- Lines the pivot hole of a moulded propeller blade.
- Runs on: a steel bush of 8 mm, fixed to the hub.
- Sits in: the blade's eye, 22 mm across and 9 mm thick, of glass-filled nylon.
- Washers slide on both faces of the eye, so nothing may stand proud.
- Pull: 2.6 kN at top speed, square to the bore.
- Motion: a quarter turn by hand at each folding, small swings in flight.
- Outdoors, without regular greasing.
- 3,200 a year.

Glass-filled nylon straight on the steel bush would carry 2,600 / (8 x 9) = 36 MPa and wear oval. A metal liner moves the wear to a better pair and spreads the pull in the plastic. With an outside of 12 mm the nylon sees 24 MPa, and the eye still has 5 mm of material toward the hub and on both sides. A thicker sleeve would eat into that ring, which holds the blade on. It would also eat into the wall toward the blade, where a pocket in the underside of the neck leaves only 7.5 - 6 = 1.5 mm beside the sleeve, out of the pull's way.

Brass runs on stainless steel without seizing when it is dry, and C360 is quick to turn. The bore is 8.1 mm, so the blade swings freely without rattling much. It goes into the blade's mould, so that the nylon closes round it. At 9 mm the sleeve is exactly as long as the eye is thick: the mould can close on its two ends, and the washers slide over a flat face.

The model, in OpenSCAD:

```openscad
// Blade sleeve.

$fn = 96;

eye_t = 9;
blade_sleeve = [8.1, 12];  // moulded in

eps = 0.01;

module ring(bore, d, height) {
    difference() {
        cylinder(d = d, h = height);
        translate([0, 0, -eps])
            cylinder(d = bore, h = height + 2 * eps);
    }
}

ring(blade_sleeve[0], blade_sleeve[1], eye_t);
```
